Insulated leads leave a servomotor through two 18 mm holes in its aluminium roof and rise into a cable socket above each. Something must keep them off the holes' edges. The roof is about 5.1 mm thick at one hole and 4.4 mm at the other, and the same piece should serve both. Above the roof the socket continues the 18 mm bore for another 6 mm. The thickest set to pass is four leads of 2.6 mm with four thinner ones. The piece is fitted from inside, must stay put under vibration, and lives in air of over 100 °C. With two in each motor, 4,000 are needed a year.

A soft flanged tube covers both the lower edge and the wall of the hole. Silicone stands the heat and can be squeezed into place by hand, with no other fixing. It is moulded between two plates that part at the flange, with a pin for the bore.

The tube is 18.4 mm across at the flange, so it grips the 18 mm hole by 0.4 mm, and it tapers by one degree to start easily. Its length of 5.5 mm covers the thicker roof. In the thinner one it stands about 1 mm out, into the socket's bore, where there is room.

The flange is 21 mm across and 1 mm thick. It stops the bush against the inside of the roof and keeps the leads off the hole's edge. The 15.6 mm bore leaves a 1.4 mm wall and ample width for the leads.

The part in CadQuery (millimetres):

```python
"""Roof bush. z = 0 lies against the inside of the roof."""

import math
import cadquery as cq

EDGE = 0.5
GROMMET_T = 1
BUSH_BORE, BUSH_FLANGE, BUSH_L, BUSH_FIT = 15.6, 21, 5.5, 0.4  # lines the holes under the receptacles
SOCKET_HOLE = 18


def slope(degrees):
    return math.tan(math.radians(degrees))


bore, seat, draft = BUSH_BORE / 2, (SOCKET_HOLE + BUSH_FIT) / 2, BUSH_L * slope(1)
bush = (
    cq.Workplane("XZ")
    .polyline([(bore, -GROMMET_T), (BUSH_FLANGE / 2, -GROMMET_T), (BUSH_FLANGE / 2, 0), (seat, 0), (seat - draft, BUSH_L - EDGE),
               (seat - EDGE, BUSH_L), (bore + draft, BUSH_L)])
    .close()
    .revolve(360, (0, 0, 0), (0, 1, 0))
)

result = bush
```
